We need the long armrest-like edge that closes one side of a therapy couch, beside the bay where the machine's arms move. It goes over a plywood board 1,022.7 × 108.7 × 12 mm that lies on a steel ledge. The board's corners have a radius of 28.4, except 71.4 at the outer corner of the foot end. Take the middle of the board's underside as datum. The top must be level with the neighbouring pads, 63 above it. The bay's wall is 58 to the inside and the part mustn't reach past it. Strap plates stand 62 to the outside, and the seat's side piece begins 520 toward the head.

It carries forearms and straps, not a seated person, and is wiped with disinfectant. Fifty a year, and no mould over €5,000.

At 50 a year a hollow skin over the board is enough, so I vacuum form it from 5 mm ABS sheet. The skin has 1.9 times the area that it covers, and the clamped margin gives only part of that, so the sheet ends about 3 mm thick on average, as drawn; a 3 mm sheet would end at 2 or less. The tool is a raised one: the inside of the skin then follows the tool and fits the board closely for gluing. ABS shrinks by about 0.5% as it cools, so the tool is cut larger by that much, 5 mm on the length.

The outside is 1,030 × 116 at the foot, which leaves 4 mm to the strap plates and 5 to the seat's side piece. The walls lean in by 3 degrees so that the skin comes off the tool. The top edge has a 25 mm radius, kind to a forearm and easy on the stretching sheet. A sloped step 4 mm high runs all round, 26 above the ledge.

The open edge is trimmed 1 mm above the ledge. The board, not the thin rim, then carries what is leaned on it, and small errors in trimming don't make it rock.

CAD program (CadQuery, mm):

```python
"""Near bolster, as it lies on the couch: the middle of the board's underside is at (470, -320, 437); x runs toward the head, y toward the bay and z up from the floor."""

from math import radians, tan
import cadquery as cq

RAIL_TOP = 435
SHEET_T = 2
BAY_Y = 262  # half the opening between the bolsters
PAD_TOP = 500
SHELL_T = 3
DRAFT = 3
BOLSTER_X = (-45, 985)
BOLSTER_Y = 378
BOLSTER_Z = RAIL_TOP + SHEET_T
BOLSTER_EDGE = 25
SEAM_Z, SEAM_HIGH, SEAM_SLOPE = 463, 4, 25  # a step runs round each bolster


def bolster_plan(z, inset):
    """The rounded outline at height z, drawn in by inset."""
    x0, x1 = BOLSTER_X[0] + inset, BOLSTER_X[1] - inset
    y0, y1 = -BOLSTER_Y + inset, -BAY_Y - inset
    r, big_r = 32 - inset, 75 - inset
    return (
        cq.Workplane("XY", origin=(0, 0, z))
        .moveTo(x0 + big_r, y0)
        .lineTo(x1 - r, y0)
        .tangentArcPoint((x1, y0 + r), relative=False)
        .lineTo(x1, y1 - r)
        .tangentArcPoint((x1 - r, y1), relative=False)
        .lineTo(x0 + r, y1)
        .tangentArcPoint((x0, y1 - r), relative=False)
        .lineTo(x0, y0 + big_r)
        .tangentArcPoint((x0 + big_r, y0), relative=False)
        .close()
    )


def mound(z0, z1, inset, edge, draft=0):
    """A pad on the plan, with its upper edge rounded."""
    return (
        bolster_plan(z0, inset)
        .extrude(z1 - z0, taper=draft)
        .faces(">Z")
        .edges()
        .fillet(edge)
    )


def bolster_form(skin=SHELL_T, z0=BOLSTER_Z + 1):
    """A bolster less a skin."""
    step = SEAM_Z - skin * tan(radians((SEAM_SLOPE + DRAFT) / 2))
    shrink = skin + (z0 - BOLSTER_Z) * tan(radians(DRAFT))
    base = bolster_plan(z0, shrink).extrude(step - z0, taper=DRAFT)
    shrink += (step - z0) * tan(radians(DRAFT))
    seam = bolster_plan(step, shrink).extrude(SEAM_HIGH, taper=SEAM_SLOPE)
    shrink += SEAM_HIGH * tan(radians(SEAM_SLOPE))
    pad = mound(step + SEAM_HIGH, PAD_TOP - skin, shrink, BOLSTER_EDGE - skin, DRAFT)
    return base.union(seam).union(pad)


result = bolster_form(0).cut(bolster_form())
```
